Please close the opening in the left side of our underwater robot's frame, at the upper front corner. One per robot, two robots a year.

All sizes are from the frame's front top corner, in the plane of its side. Two horizontal rails, 20 mm wide and slotted for M5 nuts, have their centre lines 10 and 200 mm below the top. The lower one ends 110 mm back, where it meets an upright 20 mm wide. A third rail, of the same profile and ending at the same upright, crosses the opening with its centre line 80 mm below the top. A bumper covers the first 35 mm from the front and stands 25 mm proud of the frame; the cover and its fastenings should stay behind that level so that the bumper takes the knocks. Do not go above the frame's top.

The robot moves sideways at 0.2 m/s in fresh water, and there is no other working load. The cover will come off now and then for access.

The water's push is tiny: 0.5 x 1000 x 0.2² x 0.02 m² x 1.2 = 0.5 N. Handling decides the thickness, so a flat 3 mm ABS sheet will do. It does not corrode, and the laser cuts outline and holes together.

The panel is 95 x 210 mm. It starts behind the bumper at 35 mm and ends at 130 mm, flush with the back of the upright. From top to bottom it covers all three rails fully.

Four 5.5 mm holes take M5 screws into the rails' slots, 10 and 200 mm below the top. They are 47.5 and 97.5 mm from the front. The rear pair cannot go further back than the lower rail does, which ends at 110 mm. With 5 mm screw heads the whole stands 8 mm proud, well behind the bumper's 25 mm. The corners are rounded to 3 mm.

The part in CadQuery (millimetres):

```python
"""Side panel. The origin is the middle of its inner face, 82.5 behind and 105 below the frame's front top corner; x points back, y down and z outward."""

import cadquery as cq

BAR = 20  # slotted profile 20 x 20, slot 6, for M5 hammer nuts
HALF = BAR / 2
MID_Y = 120
CORNER_H = 210  # from the lower rail's underside to the frame's top
BOX_PLATE_T = 3
BUMPER = (35, CORNER_H, 25)
PANEL = (MID_Y + HALF - BUMPER[0], CORNER_H)
PANEL_HOLES = [(x, y) for x in (-35, 15) for y in (HALF - CORNER_H / 2, CORNER_H / 2 - HALF)]
CLEAR = {2: 2.4, 3: 3.4, 4: 4.5, 5: 5.5}

panel = (
    cq.Workplane("XY")
    .rect(*PANEL)
    .extrude(BOX_PLATE_T)
    .edges("|Z")
    .fillet(3)
    .cut(cq.Workplane("XY").pushPoints(PANEL_HOLES).circle(CLEAR[5] / 2).extrude(BOX_PLATE_T))
)

result = panel
```
